A laser sensor looks ahead of a welding torch to find the seam. Design the bracket that holds it on the torch's mount; one per robot, 400 a year.

Take x forward along the torch from the mount's two M4 threads, and heights from the torch's axis. The threads are at y ±9.5 in a flat at height 33 mm. The flat is cut across a round body of 36 mm radius, so it is 28.8 mm wide and open at both sides. It reaches from x −9 to +20. In front of it the torch is up to 36 mm in radius. The sensor is 36 mm wide and weighs 0.42 kg. Its underside must be at height 74 mm, from x 8 to 146, with M4 threads on its centre line at x 70 and 110. Reckon with 5 g when the arm jerks. Spatter and heat come from the arc, and the sensor must not shift against the torch.

The sensor sits 41 mm above the flat and forward of it, so the bracket is a cranked strip with two 45° bends. It is laser cut from 4.76 mm S235, folded and powder coated. Steel stands the spatter.

It is 34 mm wide, which stays under the sensor. It overhangs the flat by 2.6 mm on each side, where nothing is in its way; the screw heads reach to y ±13 and so still press over the flat. The foot is 24 mm long, and the slope rises clear of the torch. The sensor's screws come from below, and the bracket ends 12 mm past the front one.

At 5 g the sensor pulls with about 21 N, 77 mm ahead of the foot's screws: 1.6 N m. The bracket's own 0.18 kg adds 0.5 N m, which makes 2.1 N m. Across their two holes 25 mm of width is left, so the stress is 2,100/(25 × 4.76²/6) = 22 MPa. The thickness is there for stiffness, so that the seam reading stays true.

CAD program (build123d, mm):

```python
"""Sensor bracket. x runs forward along the torch and is 150 at the mount's two threads; z is the height from the torch's axis."""

import math
from typing import NamedTuple
from build123d import *

UP = Plane.XY
SIDE = Plane.XZ
CUT = Mode.SUBTRACT
PITCH = {3: 0.5, 4: 0.7, 5: 0.8, 6: 1, 8: 1.25, 10: 1.5, 12: 1.75, 16: 2}
CLEARANCE = {3: 3.4, 4: 4.5, 5: 5.5, 6: 6.6, 8: 9, 10: 11, 12: 13.5, 16: 18}
CAP_HEAD = {3: 5.5, 4: 7, 5: 8.5, 6: 10, 8: 13, 10: 16, 12: 18, 16: 24}
THICK = 4.76
HEAVY = 6.35


def grid(us, vs):
    return [(u, v) for u in us for v in vs]


def pair(half, middle=0):
    return middle - half, middle + half


class Screws(NamedTuple):
    """Screws across the joint at h = face. Their heads bear at face + grip."""
    plane: Plane
    points: list
    size: int
    length: int
    face: float
    grip: float
    kind: str = "ISO4762"

    def on(self, plane):
        return self._replace(plane=plane)

    @property
    def way(self):
        return math.copysign(1, self.grip)

    @property
    def depth(self):
        return math.ceil(self.length - abs(self.grip) + 1.6 * PITCH[self.size])


MOUNT_FLAT = 33
SENSOR_Z = (74, 126)
SENSOR_WIDTH = 36
SENSOR_BRACKET_X = (142, 166, 272)
TORCH_BRACKET_SCREWS = Screws(UP, grid([SENSOR_BRACKET_X[0] + 8], pair(9.5)), 4, 12, MOUNT_FLAT, THICK)
SENSOR_SCREWS = Screws(UP, grid(pair(20, 240), [0]), 4, 12, SENSOR_Z[0], -THICK)


def polygon(corners):
    """The face inside corners (u, v) or (u, v, fillet radius)."""
    with BuildSketch() as sketch:
        with BuildLine():
            Polyline([c[:2] for c in corners], close=True)
        make_face()
        for c in corners:
            if len(c) > 2:
                fillet(sketch.vertices().sort_by_distance((*c[:2], 0))[0], c[2])
    return sketch.sketch.face()


def prism(face, plane, h0, h1, mode=Mode.ADD):
    return extrude(plane.offset(h0) * face, abs(h1 - h0), dir=plane.z_dir * math.copysign(1, h1 - h0), mode=mode)


def pins(plane, points, d, h0, h1, mode=Mode.ADD):
    with BuildSketch() as sketch:
        with Locations(*points):
            Circle(d / 2)
    return prism(sketch.sketch, plane, h0, h1, mode)


def holes(plane, points, d, h0, h1):
    pins(plane, points, d, h0, h1, CUT)


def clear(screws, sink=0):
    """Clearance holes, with a counterbore of that depth over the head's seat."""
    head = screws.face + screws.grip
    holes(screws.plane, screws.points, CLEARANCE[screws.size], screws.face - screws.way * 0.1, head)
    if sink:
        holes(screws.plane, screws.points, counterbore(screws), head, head + screws.way * sink)


def counterbore(screws):
    return CAP_HEAD[screws.size] + (1 if screws.size < 8 else 2)


def bend_radius(thick):
    return thick if thick < HEAVY else 9


def folded(path, thick, plane, h0, h1):
    """A bent strip whose right-hand face follows path."""
    points = [Vector(p) for p in path]
    ways = [(b - a).normalized() for a, b in zip(points, points[1:])]
    right, left = [], []
    for p, a, b in zip(points, ways[:1] + ways, ways + ways[-1:]):
        q, turn = p + Vector(-a.Y - b.Y, a.X + b.X) * (thick / (1 + a.dot(b))), a.cross(b).Z
        radii = [(), ()] if abs(turn) < 1e-6 else [(bend_radius(thick) + thick,), (bend_radius(thick),)][::1 if turn > 0 else -1]
        right.append((p.X, p.Y, *radii[0]))
        left.append((q.X, q.Y, *radii[1]))
    prism(polygon(right + left[::-1]), plane, h0, h1)


(heel, knee, toe), top = SENSOR_BRACKET_X, SENSOR_Z[0] - THICK
with BuildPart() as bracket:
    folded([(heel, MOUNT_FLAT), (knee, MOUNT_FLAT), (knee + top - MOUNT_FLAT, top), (toe, top)], THICK, SIDE, *pair(SENSOR_WIDTH / 2 - 1))
    clear(TORCH_BRACKET_SCREWS)
    clear(SENSOR_SCREWS)

result = bracket.part
```
